One finger must be able to draw a plug-in power module out of its bay, with a pull of up to 150 N. The grip is held by two 4 × 14 mm pan-head screws, one 32 mm above the other, with heads 7 mm across. They pass a 1.2 mm front plate and need 10 mm of thread in the fan behind it. Measure from the point midway between the screws. A mains inlet begins 6 mm to the right. A lamp's rim, 5.6 mm across and 1.4 high, is centred 8 mm to the right and 16 mm up. On the left is a raised air grille, centred 16 mm away, 17.8 mm in radius at the plate and 2.2 high. Its outer band is open except for 1.3 mm ribs at 55, 10, -35 and -80 degrees from the horizontal; the grip may reach over the open parts. Nothing may stand more than 35 mm out, and the material must resist flame. Quantity: 50,000 a year.

I die-cast a bow in zinc alloy, which is strong and doesn't burn. Its opening is 20 mm high and 19.5 deep, and it stands 25.5 mm out. A man's forefinger is about 18 to 20 mm wide at its end joint, so an opening of 16 mm would be up to 4 mm too low and let only the tip enter. The screws must pass above and below the bow, which leaves arms 2 mm thick, too thin for polycarbonate. To make up for it, they are as wide as the crossbar, 6.2 mm.

The feet are 2.5 mm thick under the screw heads, which leaves 10.3 mm of thread in the fan. They reach 4.5 mm left of the screws, over open slots between the grille's ribs, and 4.7 mm right, clear of the inlet and, by 0.5 mm, of the lamp.

The arms narrow to about 6.2 × 2 mm. At 75 N each, tension gives 6.3 MPa. Their offsets from the screw, 4.9 mm in height and 1.6 mm sideways, add up to 106 MPa in bending. The sum, about 112 MPa, is nearly twice the yield of polycarbonate, about 60, but little more than half that of the zinc alloy, about 210. Pores can weaken a casting, so a pull test must still prove the grip.

The die parts on the upright middle plane with 1° of draft, and one slide forms both screw seats. The ejectors press on the feet and the crossbar, as the arms are too thin for them. Outer edges are rounded 0.7 mm for the finger, and tumbling takes off the sharp flash.

The model, in CadQuery:

```python
"""Handle. x = 0 is the parting plane, 2.5 mm to the right of the point midway between the screws; y = 0 is the plate's front, -y points out and z up."""

import math

import cadquery as cq

H = 41
FAN_P = 32
FAN_SCREW_HOLE = 4.3
HANDLE_OUTER = [(0, 19.8, 0), (5.5, 19.8, 4), (14, 12.2, 10), (25.5, 11.8, 3.5)]
HANDLE_INNER = [(0, 11.2, 0), (4, 11.2, 10), (10, 10.2, 20), (19.5, 10, 3)]  # 20 high for a forefinger
HANDLE_PLAN = [(2.2, 0, 0), (2.2, 27, 0), (-4, 27, 0), (-4, 11.5, 12), (-7, 3, 4), (-7, 0, 0)]
SEAT_X, FOOT_T, SEAT_D, HANDLE_EDGE = -2.5, 2.5, 7.2, 0.7
EJECTORS = [(-7, 1.7, 13.1), (-4, 23.5, 7.2)]  # x, out, half height; on the feet and the crossbar
DRAFT = 1


def rounded(outline, corners, inset=0):
    """A closed outline from (x, y, radius) corners, the first one sharp; inset moves a counterclockwise one inwards."""
    points = [cq.Vector(x, y) for x, y, _ in corners]
    for i, (x, y, r) in enumerate(corners):
        p = points[i]
        a = (p - points[i - 1]).normalized()
        b = (points(i + 1) if callable(points) else points[(i + 1) % len(points)]) - p
        b = b.normalized()
        left_a, left_b = cq.Vector(-a.y, a.x), cq.Vector(-b.y, b.x)
        p = p + (left_a + left_b) * (inset / (1 + left_a.dot(left_b)))
        if r:
            side_of = math.copysign(1, a.cross(b).z)
            r = r - side_of * inset
            length = r * math.tan(a.getAngle(b) / 2)
            start, end = p - a * length, p + b * length
            centre = start + left_a * (side_of * r)
            middle = centre + (p - centre).normalized() * r
            outline = outline.lineTo(start.x, start.y).threePointArc((middle.x, middle.y), (end.x, end.y))
        elif i:
            outline = outline.lineTo(p.x, p.y)
        else:
            outline = outline.moveTo(p.x, p.y)
    return outline.close()


def screw_seats():
    """The holes through the handle's feet, and the scoops in front of them."""
    return (
        cq.Workplane("XZ", origin=(SEAT_X, -FOOT_T, FAN_P / 2))
        .circle(SEAT_D / 2)
        .extrude(40, taper=-0.6)
        .moveTo(2.6 - 10 / 2, -1.8 + 8 / 2)
        .rect(10, 8)
        .extrude(40, taper=-0.6)
        .union(
            cq.Workplane(
                obj=cq.Solid.makeCone(
                    FAN_SCREW_HOLE / 2,
                    FAN_SCREW_HOLE / 2 + 0.05,
                    FOOT_T,
                    cq.Vector(SEAT_X, 0, FAN_P / 2),
                    cq.Vector(0, -1, 0),
                )
            )
        )
        .mirror("XY", union=True)
    )


def crease(part, edge):
    middle = edge.positionAt(0.5)
    a, b = (f.normalAt(middle) for f in part.Faces() if any(edge.isSame(e) for e in f.Edges()))
    return math.degrees(a.getAngle(b)) > 20


side = [(-d, k * h, r) for path, way in ((HANDLE_OUTER, 1), (HANDLE_INNER, -1)) for k in (way, -way) for d, h, r in path[::k * way]]
sections = [
    rounded(cq.Workplane("YZ", origin=(x, 0, 0)), side, abs(x) * math.tan(math.radians(DRAFT))).val()
    for x in (-8, 0, 8)
]
plan = rounded(cq.Workplane("XY", origin=(0, 0, -H)), [(x, -d, r) for x, d, r in HANDLE_PLAN]).extrude(2 * H)
handle = cq.Workplane(obj=cq.Solid.makeLoft(sections, True)).intersect(plan)

body = handle.val()
handle = (
    handle.edges()
    .filter(lambda e: e.positionAt(0.5).y < -0.2 and crease(body, e))
    .fillet(HANDLE_EDGE)
    .cut(screw_seats())
)
for x, d, h in EJECTORS:
    for k in (-1, 1):
        handle = handle.cut(
            cq.Workplane(obj=cq.Solid.makeCone(1, 1.1, 1, cq.Vector(x + 0.2, -d, k * h), cq.Vector(-1, 0, 0)))
        )

result = handle
```
